Three planet gears turn on 14 mm pins that stand on a 52.5 mm circle on a carrier, and this part keeps all three from sliding off. From the carrier's face, each gear with its two 26 mm washers takes 14.0 mm and needs 0.2 mm of end play; the groove for the pin's retaining ring starts at 15.7 mm. An 18.3 mm sun gear passes through the middle, and the whole turns at about 600 rpm inside a ring gear of 87 mm bore. The gears are straight cut, so only friction and handling push endways. It runs in oil. Yearly need: 5,000.

A retaining ring alone would rub on a turning washer. One plate over all three pins can't spin, so the washers get a still face to run on and the rings see no wear.

The groove at 15.7 mm, less 14.0 of gear and washers and 0.2 of play, leaves 1.5 mm for the plate. With almost no thrust, plain DC01 is enough, and a compound die pierces and blanks it in one stroke, which keeps holes and rim true to each other. The three holes are 14.2 mm, so the plate drops over the pins without carrying their load. The 28 mm bore clears the sun by nearly 5 mm a side and lets oil through. At 78 mm outside, the plate covers nearly all of each washer, keeps 5.6 mm of metal outside each hole and stays 4.5 mm clear of the ring gear.

The model, in CadQuery:

```python
"""Thrust plate. z = 0 is its face toward the gears, 14.2 mm from the carrier's face."""

import cadquery as cq

MODULE = 1.25
SUN_TEETH, PLANET_TEETH, PLANETS = 12, 30, 3
ORBIT = MODULE * (SUN_TEETH + PLANET_TEETH) / 2
PIN_CLEAR = 14.2
CARRIER_D = 78
THRUST_PLATE_T, THRUST_PLATE_BORE = 1.5, 28

plate = (
    cq.Workplane("XY")
    .circle(CARRIER_D / 2)
    .circle(THRUST_PLATE_BORE / 2)
    .extrude(THRUST_PLATE_T)
)
pins = (
    cq.Workplane("XY")
    .polarArray(ORBIT, 0, 360, PLANETS)
    .circle(PIN_CLEAR / 2)
    .extrude(THRUST_PLATE_T)
)

result = plate.cut(pins)
```
